If a robot's control fails, a link runs on until something solid stops it. That piece should be the one that suffers, not the aluminium casting that holds it.

- It stands in a blind seat, 24 H7 and 28 mm deep, in an aluminium casting, and has no other fastening.
- Above the seat it carries a polyurethane sleeve, 15.5 mm inside, 28 mm outside and 32 mm high.
- The other link strikes the sleeve from the side. With the drive at its peak of 410 N m and the arm's weight behind it, the force is 5.5 kN, centred 24 mm above the seat's mouth, and the piece must stay straight.
- In a crash at full speed it may bend, but must not snap.
- A fitter then pulls it out and presses in a new one, working from the open end only.
- 5,000 a year.

It has to bend before the casting gives way, so I want a tough steel with a known yield and no hardening: S355, turned from bar.

The standing part is 16 mm across, which grips the sleeve. At its root the stress is 5,500 × 24 / 398 mm³ = 332 MPa, just under yield. A thicker pin would pass more force to the casting before it bent.

The shank is 24.035 to 24.05 mm, so it grips anywhere in the H7 range. It reaches the floor of the 28 mm seat. A cone 4 mm long, sunk in the seat's mouth, leads from 24 down to 16 mm, so there is no sharp step where the bending is greatest.

An M8 thread in the tip takes a puller. From its end a 5 mm hole runs through to the bottom. Without it, air trapped in the blind seat would push back as the pin is pressed to the floor.

The part in build123d (millimetres):

```python
"""Stop pin."""

import math
from collections import namedtuple
from functools import cache
from build123d import *

Holes = namedtuple("Holes", "face points d depth kind", defaults=["drill"])  # kind: drill, tap, ream, or a dowel's slot, which points at the face's origin
PITCH = {3: 0.5, 4: 0.7, 5: 0.8, 6: 1, 8: 1.25, 12: 1.75}
RUN_OUT = 2.5  # pitches of drilled hole under a thread
DOWN = (Align.CENTER, Align.CENTER, Align.MAX)


def top(z, x=0, y=0):
    return Plane((x, y, z), (1, 0, 0), (0, 0, 1))


SLOT_PLAY, SLOT_TRAVEL = 0.04, 1  # of dowel slots; this pin has none
STOP_SHANK, STOP_DEPTH, STOP_CONE, STOP_D, STOP_H, STOP_GRIP = 24, 28, 4, 16, 32, 0.04


def dowel_slot(holes):
    (x, y), = holes.points
    with BuildSketch(holes.face) as sketch:
        with Locations((x, y)):
            SlotCenterToCenter(SLOT_TRAVEL, holes.d + SLOT_PLAY, math.degrees(math.atan2(y, x)))
    return sketch.sketch


def drill(*patterns):
    for holes in patterns:
        if holes.kind == "slot":
            extrude(dowel_slot(holes), -holes.depth, dir=holes.face.z_dir, mode=Mode.SUBTRACT)
            continue
        with Locations(holes.face), Locations(*holes.points):
            Cylinder(holes.d / 2, holes.depth, align=DOWN, mode=Mode.SUBTRACT)
            if holes.kind == "tap":
                Cylinder((holes.d - PITCH[holes.d]) / 2, holes.depth + RUN_OUT * PITCH[holes.d], align=DOWN, mode=Mode.SUBTRACT)
            if holes.kind == "ream":
                Cylinder(holes.d / 2 - 0.1, holes.depth + 1, align=DOWN, mode=Mode.SUBTRACT)


def outline(points, face=Plane.XZ):
    """A polygon; a third number rounds that corner."""
    with BuildSketch(face) as sketch:
        with BuildLine():
            Polyline(*[p[:2] for p in points], close=True)
        make_face()
        for x, y, r in [p for p in points if len(p) == 3]:
            fillet(sketch.vertices().sort_by_distance((x, y))[0], r)
    return sketch.sketch


Turned = namedtuple("Turned", "outside inside")
STOP_PIN = Turned([(STOP_SHANK / 2 - 0.5, -STOP_DEPTH), ((STOP_SHANK + STOP_GRIP) / 2, 1.5 - STOP_DEPTH), ((STOP_SHANK + STOP_GRIP) / 2, -STOP_CONE), (STOP_D / 2, 0),
                   (STOP_D / 2, STOP_H - 1), (STOP_D / 2 - 1, STOP_H)], [])
STOP_TAP = Holes(top(STOP_H), [(0, 0)], 8, 12, "tap")
STOP_VENT = Holes(top(STOP_H - STOP_TAP.depth), [(0, 0)], 5, STOP_H - STOP_TAP.depth + STOP_DEPTH)  # lets the air out of the blind seat


def turned(shape, *holes):
    inside = shape.inside or [(0, shape.outside[0][1]), (0, shape.outside[-1][1])]
    with BuildPart() as part:
        revolve(outline(shape.outside + inside[::-1]))
        drill(*holes)
    return part.part


@cache
def make_stop_pin():
    return turned(STOP_PIN, STOP_TAP, STOP_VENT)


result = make_stop_pin()
```
